At ten times rated current a 250 A breaker must trip at once. A U-shaped iron yoke round the conductor pulls in a hinged plate, and the plate knocks the trip bar. Design the plate; 300,000 a year.

Datum: its hinge, a 2.5 mm pin between the yoke's legs; sizes in mm.
- The legs are 21 apart inside and 2.5 thick. Their pole faces run from 5 to 21 below the pin, and the plate must close flat on them after 10 degrees.
- Two rests hold its front face 6.7 in front of the pin, 16 to 19 below it and 9.5 to 13 either side of the middle.
- A spring, 5.7 inside and 6.9 outside, pushes on its back with 8 N, 14 below the pin.
- The trip bar waits 1.9 in front of that face, 18 above the pin, from 3.5 left to 8.5 right of the middle.
- A 3 mm screw passes through at the middle, 18 above the pin.

The flux must pass through it easily, so it is low-carbon steel, zinc plated. At 2 mm thick and 10 mm high in front of each pole face, it offers 20 mm² to the flux. The lower part is 26 mm wide, the full width over both legs.

Two ears bend back to the hinge. They run inside the legs with 0.2 mm on each side, and their 2.7 mm holes turn easily on the pin. The plate stands 4.7 mm in front of the pin, so its front face meets the rests.

Above the hinge a single finger rises 20 mm. It sits 4 to 8 mm right of the middle, because the centre belongs to the screw. It reaches the trip bar after about 6 of the 10 degrees, so the plate is already moving when it strikes.

A peg 5 mm wide and 0.8 high, half-sheared from the plate, centres the spring. Everything comes from one progressive die.

The part in FreeCAD (millimetres):

```python
"""Armature."""

import math

import FreeCAD as App
import Part
from FreeCAD import Vector

REST_Y = (-39.5, -34.3)
PLAY = 0.1
RIVET_Z = 17
YOKE_X = 10.5
YOKE_T = 2.5
ARMATURE_T = 2
IRON_R = 1.3
ARMATURE = (-41, 31)
ARMATURE_PIN_D = 2.5
POLE_Z = (-19, -9)
ARMATURE_FACE, MAGNET_X = REST_Y[1] - ARMATURE_T, YOKE_X + YOKE_T
ARMATURE_Y, EAR_W, PEG_D, PEG_H = ARMATURE_FACE - ARMATURE[0], 7, 5, 0.8
NECK_X = YOKE_X - 2 * PLAY - ARMATURE_T - IRON_R
ARMATURE_OUTLINE = [(-MAGNET_X, POLE_Z[0], 1), (MAGNET_X, POLE_Z[0], 1), (MAGNET_X, POLE_Z[1], 1), (NECK_X - 1, POLE_Z[1], 1), (NECK_X - 1, -EAR_W / 2, 0.8),
                    (NECK_X, -EAR_W / 2), (NECK_X, EAR_W / 2), (NECK_X - 1, EAR_W / 2, 0.8), (8, 20, 1), (4, 20, 1), (1.5, EAR_W / 2, 2),
                    (-NECK_X, EAR_W / 2), (-NECK_X, -EAR_W / 2), (1 - NECK_X, -EAR_W / 2, 0.8), (1 - NECK_X, POLE_Z[1], 1), (-MAGNET_X, POLE_Z[1], 1)]


def outline(corners):
    """A polygon with its corners rounded."""
    points = [Vector(corner[0], corner[1], 0) for corner in corners]
    arcs, ends = [], []
    for i, (x, y, *radius) in enumerate(corners):
        p = points[i]
        if not radius:
            arcs.append(None)
            ends.append((p, p))
            continue
        r = radius[0]
        u = (points[i - 1] - p).normalize()
        v = (points[(i + 1) % len(points)] - p).normalize()
        half = u.getAngle(v) / 2
        start, end = p + u * (r / math.tan(half)), p + v * (r / math.tan(half))
        middle = p + (u + v).normalize() * (r / math.sin(half) - r)
        arcs.append(Part.Arc(start, middle, end).toShape())
        ends.append((start, end))
    edges = []
    for i, arc in enumerate(arcs):
        if arc:
            edges.append(arc)
        edges.append(Part.LineSegment(ends[i][1], ends[(i + 1) % len(ends)][0]).toShape())
    return Part.Face(Part.Wire(edges))


back = ARMATURE_Y + ARMATURE_T
plate = outline(ARMATURE_OUTLINE).extrude(Vector(0, 0, ARMATURE_T))
plate.Placement = App.Placement(Vector(0, back, 0), App.Rotation(Vector(1, 0, 0), 90))

# the edge view of the strip that is bent into the two ears
ear_out = YOKE_X - 2 * PLAY
ear_in = ear_out - ARMATURE_T
strip = outline([(-ear_out, -EAR_W / 2), (-ear_in, -EAR_W / 2), (-ear_in, ARMATURE_Y, IRON_R), (ear_in, ARMATURE_Y, IRON_R),
                 (ear_in, -EAR_W / 2), (ear_out, -EAR_W / 2), (ear_out, back, IRON_R + ARMATURE_T), (-ear_out, back, IRON_R + ARMATURE_T)])
ears = strip.extrude(Vector(0, 0, EAR_W))
ears.translate(Vector(0, 0, -EAR_W / 2))

# round the ends of the ears
tips = [e for e in ears.Edges if e.BoundBox.YMax < -EAR_W / 2 + 0.01 and e.BoundBox.XLength > 1]
ears = ears.makeFillet(3, tips)
armature = plate.fuse(ears).removeSplitter()

armature = armature.cut(Part.makeCylinder(ARMATURE_PIN_D / 2 + PLAY, 2 * MAGNET_X, Vector(-MAGNET_X, 0, 0), Vector(1, 0, 0)))

# half-sheared peg for the spring
peg_z = RIVET_Z - ARMATURE[1]
armature = armature.fuse(Part.makeCylinder(PEG_D / 2, PEG_H, Vector(0, ARMATURE_Y, peg_z), Vector(0, -1, 0)))
armature = armature.cut(Part.makeCylinder(PEG_D / 2, PEG_H, Vector(0, back, peg_z), Vector(0, -1, 0)))

result = armature.removeSplitter()
Part.show(result)
```
